Pressing this button 5 mm opens a centrifuge's lid. Distances run inward from the centre of its face at rest: a fixed ring with a 17.4 mm bore lies at 6.5 to 8.5 mm and must keep the button from falling out; behind the ring is a 20.6 mm hole, narrowed to 18.5 mm at front and rear by two fingers 5.5 mm wide; the end of a sliding catch, a tongue 6 mm wide (front to rear) and 2 mm thick with 0.3 mm corners, stands at 12 mm, and at 19.5 mm the catch widens to 20 mm. When the lid is locked the catch doesn't yield, and the button must bear a push of 100 N. It is touched with wet gloves and wiped with ethanol; 3,000 a year.

The button is a moulded ABS cup, 17 mm across and 19 mm long, with walls of about 1.5 mm and a 2 mm face. At rest it stands 6.5 mm proud of the ring, and fully pressed still 1.5 mm, so the finger never has to follow it into the bore.

A socket inside takes the tongue with 0.45 to 0.7 mm of play, so the button doesn't bind between tongue and ring. The tongue bottoms 12 mm behind the face. Three narrower cores, 1.3 mm wide and side by side with 1.2 mm webs between them, run on beyond that and leave the plastic there about as thin as the walls. A single core 2.7 mm wide would leave 3.3 mm on either side, twice the walls, and sink the face. The tongue's flat end pushes on the two webs, 1.2 x 2 mm each: 100 N gives 21 MPa, which ABS bears.

Two ribs at top and bottom, clear of the fingers, reach 19.6 mm across, and 19.2 mm at their front ends. They pass the hole but not the ring, and lie 0.4 mm behind it at rest.

The model, in FreeCAD:

```python
"""Button. The origin is the centre of its face; x runs to the rear, y up and z outward.

BUTTON_END (the face), COLLAR_SEAT (the ring's inner side) and TONGUE_END are distances from the centrifuge's middle.
"""

import math

import FreeCAD as App
import Part
from FreeCAD import Vector

DRAFT = 1
RIB_DRAFT = 0.6
BUTTON_D = 17
BUTTON_END = 137
COLLAR_SEAT = 128.5
CATCH_T = 2
TONGUE_W = 6
TONGUE_END = 125


def turned(*points):
    """A solid of revolution about z through (r, z)."""
    section = Part.makePolygon([Vector(x, 0, z) for x, z in points + points[:1]])
    return Part.Face(section).revolve(Vector(0, 0, 0), Vector(0, 0, 1), 360)


def rectangle(width, depth, z, radius=0):
    """A rectangular wire centred on the z axis, with rounded corners if a radius is given."""
    x, y = width / 2, depth / 2
    if radius == 0:
        return Part.makePolygon(
            [Vector(-x, -y, z), Vector(x, -y, z), Vector(x, y, z), Vector(-x, y, z), Vector(-x, -y, z)]
        )
    u, v = x - radius, y - radius
    k = radius * math.sqrt(0.5)
    corners = [
        (Vector(x, v, z), Vector(u + k, v + k, z), Vector(u, y, z)),
        (Vector(-u, y, z), Vector(-u - k, v + k, z), Vector(-x, v, z)),
        (Vector(-x, -v, z), Vector(-u - k, -v - k, z), Vector(-u, -y, z)),
        (Vector(u, -y, z), Vector(u + k, -v - k, z), Vector(x, -v, z)),
    ]
    edges = []
    for i, corner in enumerate(corners):
        edges.append(Part.Arc(*corner).toShape())
        edges.append(Part.LineSegment(corner[2], corners[(i + 1) % 4][0]).toShape())
    return Part.Wire(edges)


def tapered(width, depth, z, height, taper, radius=0):
    """A rectangular block standing on z, narrowing upwards by the taper angle."""
    inset = height * math.tan(math.radians(taper))
    bottom = rectangle(width, depth, z, radius)
    top = rectangle(width - 2 * inset, depth - 2 * inset, z + height, radius - inset if radius else 0)
    return Part.makeLoft([bottom, top], True, True)


r, length = BUTTON_D / 2, 19
button = turned((0, 0), (r - 0.18, 0), (r, -length), (r - 1.4, -length), (r - 1.7, -2), (0, -2))
button = button.makeFillet(1, [e for e in button.Edges if abs(e.CenterOfMass.z) < 1e-4])

# ribs that keep it behind the ring
rib = tapered(2, 2.6, -length, length - BUTTON_END + COLLAR_SEAT - 0.4, DRAFT)
ribs = [rib.translated(Vector(0, y, 0)) for y in (r, -r)]

# socket for the catch's tongue
socket = tapered(TONGUE_W + 3, CATCH_T + 2.6, -length, length - 1, -RIB_DRAFT, 1)
button = button.multiFuse(ribs + [socket]).removeSplitter()

button = button.cut(
    tapered(TONGUE_W + 0.7, CATCH_T + 0.6, -length, length - BUTTON_END + TONGUE_END, RIB_DRAFT)
)
# three narrower cores thin the plastic between tongue and face; the tongue pushes on the two webs between them
core = tapered(1.45, CATCH_T + 0.55, -length, length - 2, RIB_DRAFT)
for x in (-2.5, 0, 2.5):
    button = button.cut(core.translated(Vector(x, 0, 0)))

result = button.removeSplitter()
Part.show(result)
```
